Design the piece that joins a levelling foot to the frame of a 500 kg machine cell.

- The frame's bottom rail is a 50 mm square stainless tube with its underside 100 mm above the floor.
- The foot has an M20 stem. Its axis stands 140 mm inward from the rail's outer face.
- The stem screws up and down in this part to level the cell, and a nut of 30 mm across flats locks it from below.
- Worst load: on an uneven floor the cell rests on two diagonal feet, 2450 N each.
- The floor below is wet at times.
- Two per cell, 50 a year.

The stem stands 90 mm inside the rail's inner face, so this is a short cantilever with 2450 × 90 = 220 N m at its root. A flat plate does it with no folds or ribs to trap dirt. At 90 mm wide and 12 mm thick the stress is 220,000/(90 × 12²/6) = 102 N/mm², half the yield of 304. At 8 mm it would be 230 N/mm², and the plate would bend.

The plate is laser-cut, 170 mm long with 8 mm corners. It reaches 40 mm under the rail and stops 10 mm short of the outer face, which leaves a ledge for the weld. Beyond the stem's axis it runs on for 40 mm, so the lock nut bears fully. The M20 thread is cut straight into the plate in a jig. Twelve millimetres give nearly five turns, and the lock nut takes out the play.

The model, in build123d:

```python
"""Far foot bracket. The origin is on the stem's axis; y runs inward, and the rail's outer face lies at y = -reach. z = 0 is the face against the rail's underside, and z points down."""

from build123d import *

WIDTH = 1125
FOOT_Y = (72, 985)
FOOT_BRACKET_W, FOOT_BRACKET_T, FOOT_BRACKET_NOSE = 90, 12, 40
CLEAR = {2.5: 2.9, 3: 3.4, 4: 4.5, 5: 5.5, 6: 6.6, 8: 9, 10: 11}


def panel(xs, ys, radius, holes=(), d=CLEAR[6]):
    """A rectangle with round corners and screw holes."""
    with BuildSketch() as sketch:
        with Locations((sum(xs) / 2, sum(ys) / 2)):
            RectangleRounded(xs[1] - xs[0], ys[1] - ys[0], radius)
        if holes:
            with Locations(*holes):
                Circle(d / 2, mode=Mode.SUBTRACT)
    return sketch.sketch


reach = WIDTH - FOOT_Y[1]

with BuildPart() as part:
    extrude(panel((-FOOT_BRACKET_W / 2, FOOT_BRACKET_W / 2), (10 - reach, FOOT_BRACKET_NOSE), 8, [(0, 0)], 20), amount=FOOT_BRACKET_T)

result = part.part
```
